- A wheel that turns the lift chain of a server lifter; the worst-placed one turns it through 180 degrees.
- Chain 06B: plates 8.2 mm high, 13.5 mm wide overall. Its pitch line must run at 35 mm radius.
- Turns on a bronze bush, 16 × 20 × 30 mm, pressed into the wheel.
- Stands between two steel lugs, 40 mm apart, with the chain midway.
- The rim dips into a slot 25 mm wide, whose near face is 15 mm from the axis.
- A moving carriage passes 40 mm from the axis.
- Load on the axis: 4.0 kN, from 2.0 kN in each run. Speed 19 rpm, intermittent, both directions.
- Dry indoor air, little lubrication.
- Three in each lifter: 2,400 a year.

With no teeth, the chain rides on the edges of its side plates. The tread is therefore 70 − 8.2 = 61.8 mm in diameter, which puts the pitch line at 35 mm. The groove is 14.5 mm wide, 1 mm more than the chain.

Flanges of 74 mm diameter guide the plates and pass the carriage with 3 mm to spare. The rim is 21 mm wide, 2 mm clear on each side of the slot. The hub narrows to 28 mm, so it stays 1 mm outside the slot's face and still leaves a 4 mm wall around the bush. At 39 mm long it fills the gap between the lugs but for 1 mm.

The wheel is turned from C45 bar, because the chain's plates rub on the tread, and then blackened. The bush sees 4,000 / (16 × 30) = 8.3 MPa, at a sliding speed of only 16 mm/s.

The part in OpenSCAD (millimetres):

```openscad
// Idler.

$fn = 96;

CHAIN_06B = [9.525, 6.35, 5.72, 8.2, 13.5, 5.3];
IDLER_R = 35;
IDLER_GAP = 40;
IDLER_FLANGE = 74;
IDLER_W = 21;
IDLER_HUB = 28;
BUSH = [16, 20];

// The whole outline from its half.
function both(half) = concat(
    half,
    [for (i = [len(half) - 1 : -1 : 0]) [half[i][0], -half[i][1]]]
);

IDLER_TREAD = 2 * IDLER_R - CHAIN_06B[3];
IDLER_GROOVE = CHAIN_06B[4] + 1;
IDLER_L = IDLER_GAP - 1;

bore = BUSH[1];

profile = both([
    [bore / 2, -IDLER_L / 2],
    [IDLER_HUB / 2, -IDLER_L / 2],
    [IDLER_HUB / 2, -IDLER_W / 2],
    [IDLER_FLANGE / 2, -IDLER_W / 2],
    [IDLER_FLANGE / 2, -IDLER_GROOVE / 2],
    [IDLER_TREAD / 2, -IDLER_GROOVE / 2],
]);

rotate_extrude() polygon(profile);
```
